This is the axle of the reel in a portable pipe camera. It carries the rod's cage, takes the brake and leads a cable out through its middle.

- Datum: the face where the front bearing stops. Distances run rearward.
- Bearings: 15 mm bore, 14 mm wide, inner rings 21 mm across with seals outside them. The rear one stops at 166 mm. Both must slide off by hand.
- Cage: six 6 mm stainless wires, welded on radially at 94 mm.
- Brake: a pad 12.4 mm wide presses from the side at 154.5 mm with 1200 N. At a friction of 0.2 it must hold 2.5 N m.
- Cable: 3 mm, in at the front end and out sideways at 108 mm through an M8 x 1 gland, between two wires.
- The front end turns a slip ring through a silicone hose of 10 mm outside diameter. A 9 mm rubber plug shuts the rear end.
- Wet surroundings; 500 a year.

The brake sets the diameter. To hold 2.5 N m, the pad needs a radius of 2.5 / (1200 x 0.2) = 10.4 mm, so the shaft is 22 mm thick between the bearings.

It is turned from 304. The free-cutting 303 would be easier to turn, but tends to crack when welded, and six wires are welded on here.

At each bearing the shaft steps down to 19 mm. That bears on the 21 mm inner ring, where the full 22 mm would rub on the seal. The journals are 14.99 mm, a sliding fit. Beside the rear one, the brake's push causes only about 25 MPa.

An 8 mm bore runs right through for the cable and takes the plug at the rear. At the front it opens to 9.6 mm for 6 mm, which grips the 10 mm hose. The gland's hole is drilled and tapped after welding, so that heat can't distort its thread.

The part in CadQuery (millimetres):

```python
"""Hub shaft. Z runs rearward along its axis; the brief's datum, the face where the front bearing stops, is at z = -51."""

import cadquery as cq

TUBE = 22
FRAME_Y = 118
SKIN_Y = FRAME_Y + TUBE / 2  # the rear bearing's back face
HUB_BEARING = (15, 35, 14)  # 2202-2RS: they take the degree by which the welded frame is out of line
SHAFT_D, SHAFT_BORE, SHAFT_SHOULDER, JOURNAL_L = 22, 8, 19, 13
FRONT_SEAT_Y, REAR_SEAT_Y = -51, SKIN_Y - HUB_BEARING[2]  # the shaft's shoulders
SHAFT_FRONT, SHAFT_BACK = FRONT_SEAT_Y - JOURNAL_L, REAR_SEAT_Y + JOURNAL_L
SHAFT_GLAND_Y = 57
HOSE_SEAT = (9.6, 6)
GLAND_D = 8
GLAND_THREAD = 4

JOURNAL = HUB_BEARING[0] / 2 - 0.006  # g6: both bearings slide off by hand
SHAFT_PROFILE = [(HOSE_SEAT[0] / 2, SHAFT_FRONT), (JOURNAL, SHAFT_FRONT), (JOURNAL, FRONT_SEAT_Y), (SHAFT_SHOULDER / 2, FRONT_SEAT_Y), (SHAFT_SHOULDER / 2, FRONT_SEAT_Y + 2),
                 (SHAFT_D / 2, FRONT_SEAT_Y + 3.5), (SHAFT_D / 2, REAR_SEAT_Y - 3.5), (SHAFT_SHOULDER / 2, REAR_SEAT_Y - 2), (SHAFT_SHOULDER / 2, REAR_SEAT_Y), (JOURNAL, REAR_SEAT_Y),
                 (JOURNAL, SHAFT_BACK), (SHAFT_BORE / 2, SHAFT_BACK), (SHAFT_BORE / 2, SHAFT_FRONT + HOSE_SEAT[1]), (HOSE_SEAT[0] / 2, SHAFT_FRONT + HOSE_SEAT[1])]

shaft = (
    cq.Workplane("XZ")
    .polyline(SHAFT_PROFILE)
    .close()
    .revolve(360, (0, 0), (0, 1))
    .faces("<Z")
    .edges()
    .chamfer(0.8)
    .faces(">Z")
    .edges(cq.selectors.RadiusNthSelector(-1))
    .chamfer(0.8)
)

# M8 x 1 for the lead's gland, which is set in thread sealant
gland = cq.Workplane("YZ", origin=(SHAFT_D / 2, 0, SHAFT_GLAND_Y))
shaft = shaft.cut(gland.circle(GLAND_D / 2).extrude(-(GLAND_THREAD + 2)))
shaft = shaft.cut(gland.circle(7 / 2).extrude(-SHAFT_D / 2))

result = shaft
```
